When a spraying drone lands hard, its splayed legs want to slide apart, and this bar ties a left leg to a right one. From the bar's middle, the leg axes cross its line 188.5 mm either side. The legs are 18 mm round and lean 20° from upright, with their tops toward the middle. A clamp on each leg grips the bar's end in an 18 mm bore that reaches to 145.5 mm from the middle, and sends an M3 bolt across it, horizontally, at 170.5 mm. Two radar clips, also for 18 mm, sit 30 mm either side of the middle. The worst landing pulls the bar with 112 N. It lives in spray and wet stubble. Two per machine, 6,000 a year.

The clamps and clips fix the outside at 18 mm, so wall, length and material are what I can choose. The pull is small: in a tube with a 16 mm bore, 53 mm² of section sees 2 MPa. The bolt holes matter more. 112 N on two walls of 1 mm by a 3 mm bolt is 19 MPa, easy for 6061-T6, and the clamps' grip comes on top. The bar weighs about 50 g.

It is 350 mm long. Its ends stop 175 mm from the middle, and the leaning leg comes in to about 175.6 mm at the top of the bar, so it just clears. A longer bar would touch the leg before the clamp closed. That leaves 4.5 mm from the hole's centre to the end.

The tube is sawn from stock, drilled 3.4 mm through both walls at each end, and anodised against the wet. No ends are flattened or welded, so a bent bar is replaced by undoing its clamps.

The model, in OpenSCAD:

```openscad
// Crossbar, drawn standing on end: z runs along the bar from its middle, x points up on the machine, and the bolts run along y.

$fn = 96;

eps = 0.01;
SIDES = [1, -1];
GEAR_D = 18;
GEAR_BORE = 16;
SPLAY = 20;
SKID_X = 234;
SKID_Z = 18;
CROSSBAR_Z = 143;
CROSSBAR_LENGTH = 350;
TEE_BOLT = 18;
LEG_JOINT = (CROSSBAR_Z - SKID_Z) / cos(SPLAY);
CROSSBAR_HOLES = [for (k = SIDES) k * (SKID_X - LEG_JOINT * sin(SPLAY) - TEE_BOLT)];

module gear_tube(start, end, holes = [], outside = GEAR_D, bore = GEAR_BORE) {
    difference() {
        translate([0, 0, start])
            cylinder(d = outside, h = end - start);
        translate([0, 0, start - eps])
            cylinder(d = bore, h = end - start + 2 * eps);
        for (z = holes)
            translate([0, 0, z])
                rotate([90, 0, 0])
                    cylinder(d = 3.4, h = 2 * outside, center = true);
    }
}

module crossbar() {
    gear_tube(-CROSSBAR_LENGTH / 2, CROSSBAR_LENGTH / 2, CROSSBAR_HOLES);
}

crossbar();
```
